- Pivot for a swinging safety prop that blocks a lifting table while people work under it.
- It sits on the inner face of a 10 mm steel side rail (S355, welded frame).
- The prop is a flat bar 12 thick, with a 25.4 bore in its eye. It has to swing freely by hand, clear of the rail's paint, and be removable.
- With the table fully loaded and the load off centre, the prop pushes across the pivot with 20 kN. Nothing pushes along the axis.
- A moving arm passes 45 from the rail.
- The cap of that arm's guide, held by two screws, runs below the pivot: 17 from the rail, with its top 20 under the pivot's axis. The prop's eye has a radius of 25.
- Ten a year.

I turn a plain 25 mm stud from S355 and weld it to the rail, which needs no hole or nut on the outside. The prop stands 1 mm off the rail, so the middle of its 12 mm eye is 7 out. The 20 kN then bends the stud with 140 N m, which is 91 MPa in the full 25 section, and shears it with 41 MPa. S355 carries that without heat treatment, and it welds easily.

The foot has a 3 mm bevel all round. The weld fills it, but joins only a ring 3 wide round an unwelded core of 19. There the load bends with 137 MPa and shears with 96, together 168, where a weld in S355 may take about 240. The weld must be dressed flush with the stud and the rail, since a spacer ring with a bore of 25 has to lie flat on the rail there, and the eye clears the stud by only 0.2 all round.

Outside the prop a groove, 23.9 across and 1.3 wide, takes a standard circlip for a 25 shaft. Nothing pushes along the axis, so a clip is enough, and it lets the prop come off once the guide's cap is unscrewed; with the cap on, the eye meets it after 4. The stud alone doesn't keep the prop its 1 mm off the rail: it could slide in and rub the paint. So I put a shim ring DIN 988 25x35x1 on behind it, or one 0.5 thick if the bar runs over 12 and the clip won't go in. The stud ends at 16.5. Its running face stays unpainted, since the bore has only 0.4 of play. So does the rail under the ring, where paint would be rubbed and would take up part of the 0.2 that the clip has to spare.

The model, in FreeCAD:

```python
"""Prop stud."""

import FreeCAD as App
import Part
from FreeCAD import Vector

STUD_CLIP = (23.9, 1.3, 1.2)
CLIP_PLAY = 0.1
PROP = (40, 12)
PROP_GAP = 1  # filled by a shim ring DIN 988 25x35x1, which keeps the prop off the rail
STUD_D = 25
STUD_L = 16.5
STUD_BEVEL = 3


def turned(*profile):
    """Gives the body that a half section of (diameter, z) points makes about Z."""
    points = [Vector(d / 2, 0, z) for d, z in profile]
    half = Part.Face(Part.makePolygon(points + points[:1]))
    return half.revolve(Vector(0, 0, 0), Vector(0, 0, 1), 360)


STUD_GROOVE = PROP_GAP + PROP[1] + CLIP_PLAY


def make_prop_stud():
    """Stands on the rail's inner face, z = 0; the bevel takes the weld."""
    neck, width, _ = STUD_CLIP
    return turned((0, 0), (STUD_D - 2 * STUD_BEVEL, 0), (STUD_D, STUD_BEVEL), (STUD_D, STUD_GROOVE), (neck, STUD_GROOVE), (neck, STUD_GROOVE + width),
                  (STUD_D, STUD_GROOVE + width), (STUD_D, STUD_L - 0.5), (STUD_D - 1, STUD_L), (0, STUD_L))


result = make_prop_stud()
Part.show(result)
```
